- Lower jaw of a clamp that hangs a 38 kg medical arm on an operating table's side rail. Two per clamp, one at each end of a bar.
- Datum: the bar's lower edge on the rail side. X points to the table, Z up.
- Bar: from X −35 to 0. A guide slot in its back is 42.2 mm wide and 10.1 mm deep, open below and closed at Z 48.
- Rail: lies against X 0; 25 × 10 mm or 28.6 × 9.5 mm. Its lower edge comes to about Z 20 or Z 19.
- M10 screw at X −12 from below: its collar lifts the jaw. A groove 7.8 mm in diameter, 6 mm above the collar, must draw the jaw down again.
- Stop: an 8 mm shoulder screw at Z 18, 13 mm beside the jaw's middle, towards the bar's centre.
- Travel: 2 mm up, 15 mm down.
- Load: 4 kN pulling the jaw towards the table.
- 40 a year, wiped with disinfectant.

The jaw has to reach under the bar and hold the rail from behind, so it becomes a saddle: a leg in the bar's slot, a floor under the bar, and a lip behind the rail. The lip's face leans 14°. As the screw lifts it, it wedges either rail thickness against the bar and leaves no play.

The 4 kN tries to open the saddle. The leg is 42 × 10 mm, and the pull acts about 25 mm above its root: 4,000 × 25 / 700 = 143 MPa. 6061 would carry that, but this holds an arm over a patient, so I take 7075-T6. Bare, it pits under disinfectant, so I have the finished jaw anodised, 15 µm thick, and sealed. The leg's 0.1 mm of play on each side leaves room for that. The floor is 14 mm thick, because the screw's hole weakens it.

A 3 mm pin, 5.5 mm beside the screw's axis, runs in the groove and pulls the jaw down. I mill a stop slot on both sides of the middle, so one part serves either end. The profile is milled from both sides, the slots from the back.

CAD program (CadQuery, mm):

```python
"""Clamp jaw. A saddle under the bar: its leg slides in the bar's back, and its wedge lifts against the rail. A slot on each side lets it serve either end. The brief's datum, the bar's lower edge on the rail side, lies at X 140, Z -100 here; the jaw's middle is Y 0."""

import math
import cadquery as cq

SIDES = (-1, 1)

NECK_END = 105
BAR_BACK = 140
BAR_FRONT = 160
WEDGE_ROOT = BAR_BACK + 8.8
WEDGE_DEPTH = 9
WEDGE_ANGLE = 14
JAW_ROOT = -84
WEDGE_MOUTH = WEDGE_ROOT + WEDGE_DEPTH * math.tan(math.radians(WEDGE_ANGLE))
JAW_AT, JAW_HALF, JAW_LEG, JAW_TOP, JAW_FLOOR, JAW_BOTTOM, JAW_TRAVEL = (128, 90), 21, NECK_END + 10, -55, -105, -119, (-2, 15)
JAW_STOP_Y = 13
JAW_STOP_Z = -82
JAW_STOP_D = 8
JAW_PIN = (5.5, 6)

lip = JAW_ROOT + WEDGE_DEPTH
jaw = (
    cq.Workplane("XZ")
    .polyline([(NECK_END, JAW_BOTTOM), (BAR_FRONT, JAW_BOTTOM), (BAR_FRONT, lip), (WEDGE_MOUTH, lip), (WEDGE_ROOT, JAW_ROOT), (BAR_BACK + 0.1, JAW_ROOT), (BAR_BACK + 0.1, JAW_FLOOR),
               (JAW_LEG, JAW_FLOOR), (JAW_LEG, JAW_TOP), (NECK_END, JAW_TOP)])
    .close()
    .extrude(JAW_HALF, both=True)
    .edges(
        cq.selectors.NearestToPointSelector((WEDGE_ROOT, 0, JAW_ROOT))
        + cq.selectors.NearestToPointSelector((BAR_BACK + 0.1, 0, JAW_FLOOR))
        + cq.selectors.NearestToPointSelector((JAW_LEG, 0, JAW_FLOOR))
    )
    .fillet(2.5)
    .faces(">Z").edges("|X").fillet(5)
)

slots = (
    cq.Workplane("YZ", origin=(NECK_END, 0, 0))
    .pushPoints([(side * JAW_STOP_Y, JAW_STOP_Z + sum(JAW_TRAVEL) / 2) for side in SIDES])
    .slot2D(JAW_TRAVEL[1] - JAW_TRAVEL[0] + JAW_STOP_D + 0.1, JAW_STOP_D + 0.1, 90)
    .extrude(JAW_LEG - NECK_END)
)
window = (
    cq.Workplane("YZ", origin=(NECK_END, 0, -65))
    .rect(10, 11)
    .extrude(JAW_LEG - NECK_END)
    .edges("|X").fillet(3.3)
)
screw_hole = cq.Workplane("XY", origin=(JAW_AT[0], 0, JAW_BOTTOM)).circle(10.2 / 2).extrude(JAW_FLOOR - JAW_BOTTOM)
pin_hole = (
    cq.Workplane("XZ", origin=(JAW_AT[0] + JAW_PIN[0], 0, JAW_BOTTOM + JAW_PIN[1]))
    .circle(3 / 2)
    .extrude(JAW_HALF, both=True)
)

result = jaw.cut(slots).cut(window).cut(screw_hole).cut(pin_hole)  # 7075-T6, anodised and sealed after machining
```
